- The inboard bearing of a toy pram's wheel, which turns on a fixed steel axle of 8 mm.
- Datum: the inner floor of the hub's flange; depths run into the hub.
- The flange is 1 mm thick with a 12 mm hole. Behind it is a barrel, also of 12 mm bore, at least 8 mm of which is free.
- On the other side, a fixed washer of 16 mm on the axle stops the wheel. Its face is 2.5 mm from the datum, and the wheel should float about half a millimetre.
- It is pressed in before the wheel is laced and must stay put when the far end of the hub is pressed later.
- Load: up to 100 N across the axle, and light thrust.
- Damp, gritty, never oiled.
- 8,000 a year.

Brass runs on steel without oil and doesn't rust, and at this size it turns quickly from bar.

The seat is 12.1 mm in a 12 mm bore and 8 mm long, so it passes the flange and holds 7 mm of the barrel, tying the two together. It is knurled to grip, and its leading edge has a 0.7 mm chamfer to start it straight.

A collar of 15 x 2 mm stops the press stroke on the flange. It is also the thrust face, and leaves 0.5 mm to the fixed washer.

The bore is 8.3 mm, loose enough to slide over the axle by hand with some dirt on it. It bears over the full 10 mm: 100 / (8 · 10) = 1.25 MPa, which is little for brass.

CAD program (CadQuery, mm):

```python
"""Hub bush. Its collar lies on the flange's floor, at z = 0; the seat is knurled to grip in the barrel."""

import cadquery as cq

END_CHAMFER = 0.7
BUSH_BORE = 8.3
BUSH_FIT = 12.1
BUSH_L = 8
BUSH_COLLAR = (15, 2)

collar_d, collar_l = BUSH_COLLAR

result = (
    cq.Workplane("XY")
    .circle(BUSH_FIT / 2)
    .extrude(-BUSH_L)
    .faces("<Z")
    .edges()
    .chamfer(END_CHAMFER)
    .faces(">Z")
    .workplane()
    .circle(collar_d / 2)
    .extrude(collar_l)
    .faces(">Z")
    .workplane()
    .hole(BUSH_BORE)
)
```
